A trolley carries one end of a heavy pipe along a track. This part is its body. Datum: the middle of its top face; x across the track, y along it.
- Jack on top: 2 kN down at the middle, M6 bolts at x = −67 and 36, y = ±42; its screw, with an end collar 28 mm across, passes through.
- Two 25 mm guide sleeves pass through at x = ±105, each with four M5 screws on a 44 mm circle, at 45 degrees.
- Underneath, a tapped plate 270 x 110 x 6 mm with the same pattern.
- Wheel brackets: on the end faces at y = ±135, at x = ±194.5 and ±234.5, from 9 to 69 mm below the top.
- Rails: 90 mm below the top.
- Knocks from pipe ends; 400 a year.

The wheel brackets need upright end faces at least 69 mm deep, and the jack needs a stiff top. A tray with its open side down gives both from one sheet: 480 x 270 mm, with 75 mm skirts that stop 15 mm above the rails. It is laser-cut and bent from 4 mm S235, and its corners are welded so that the skirts work as a closed frame.

The top is weakest just beyond the tapped plate's edge. If only the end skirts carry it, half the load acts 80 mm away: 1,000 × 80 / (270 × 4²/6) = 111 MPa, under half of S235's yield.

The bends have an outside radius of 8 mm, so the skirts are flat from 8 mm down and the brackets' weld seams lie on flat metal. A 36 mm hole clears the jack's screw, and 25.6 mm holes clear the sleeves. All bolt holes are plain; the plate below has the threads.

CAD program (build123d, mm):

```python
"""Deck. A tray, open side down, with its corners welded."""

import math
from build123d import *

SIDES = (-1, 1)
CLEAR = {3: 3.4, 4: 4.5, 5: 5.5, 6: 6.6, 8: 9, 10: 11, 12: 13.5}
DECK_W = 480
DECK_L = 270
DECK_H = 75
DECK_T = 4
POST_X = 105
SLEEVE_D = 25
SLEEVE_CIRCLE = 44
JACK_BOLTS = [(x, y) for x in (-67, 36) for y in (-42, 42)]


def circle(diameter, count, start=0):
    angles = [math.radians(start + k * 360 / count) for k in range(count)]
    return [(diameter / 2 * math.cos(a), diameter / 2 * math.sin(a)) for a in angles]


def shifted(points, by):
    return [(x + by[0], y + by[1]) for x, y in points]


def both_halves(half):
    return [*half, *[(-x, y) for x, y in reversed(half)]]


def outline(points, plane=Plane.XY):
    with BuildSketch(plane) as sketch:
        Polygon(*points, align=None)
    return sketch.sketch


def holes(diameter, places, depth=None):
    with Locations(*places):
        Hole(diameter / 2, depth)


def folded(points, thickness, plane):
    """Section of bent sheet: one face follows the points, the metal lies to its left, the inside radius is one thickness."""
    line = [Vector(p) for p in points]
    ways = [(b - a).normalized() for a, b in zip(line, line[1:])]
    lefts = [Vector(-w.Y, w.X) for w in ways]
    mitres = [lefts[0], *[(a + b) / (1 + a.dot(b)) for a, b in zip(lefts, lefts[1:])], lefts[-1]]
    other = [p + m * thickness for p, m in zip(line, mitres)]
    with BuildSketch(plane) as sketch:
        Polygon(*line, *reversed(other), align=None)
        for k in range(1, len(line) - 1):
            outer, inner = (line[k], other[k]) if ways[k - 1].cross(ways[k]).Z > 0 else (other[k], line[k])
            fillet(sketch.vertices().sort_by_distance(inner)[0], thickness)
            fillet(sketch.vertices().sort_by_distance(outer)[0], 2 * thickness)
    return sketch.sketch


POSTS = both_halves([(POST_X, 0)])
SLEEVE_SCREWS = [p for post in POSTS for p in shifted(circle(SLEEVE_CIRCLE, 4, 45), post)]


def deck_holes(sleeve_screw, jack_bolt):
    holes(SLEEVE_D + 0.6, POSTS)
    holes(36, [(0, 0)])
    holes(sleeve_screw, SLEEVE_SCREWS)
    holes(jack_bolt, JACK_BOLTS)


flat_x, flat_y = DECK_W / 2 - 2.5 * DECK_T, DECK_L / 2 - 2.5 * DECK_T
with BuildPart() as deck:
    for plane, half, width, reach in ((Plane.XZ, DECK_W / 2, flat_y, DECK_L / 2 - DECK_T - 0.4), (Plane.YZ, DECK_L / 2, flat_x, DECK_W / 2)):
        extrude(folded(both_halves([(half, -DECK_H), (half, 0)]), DECK_T, plane), width, both=True)
        for s in SIDES:
            skirt = [(s * (half - DECK_T), -DECK_H), (s * half, -DECK_H), (s * half, -2.25 * DECK_T), (s * (half - DECK_T), -2.25 * DECK_T)]
            extrude(outline(skirt, plane), reach, both=True)
    deck_holes(CLEAR[5], CLEAR[6])

result = deck.part
```
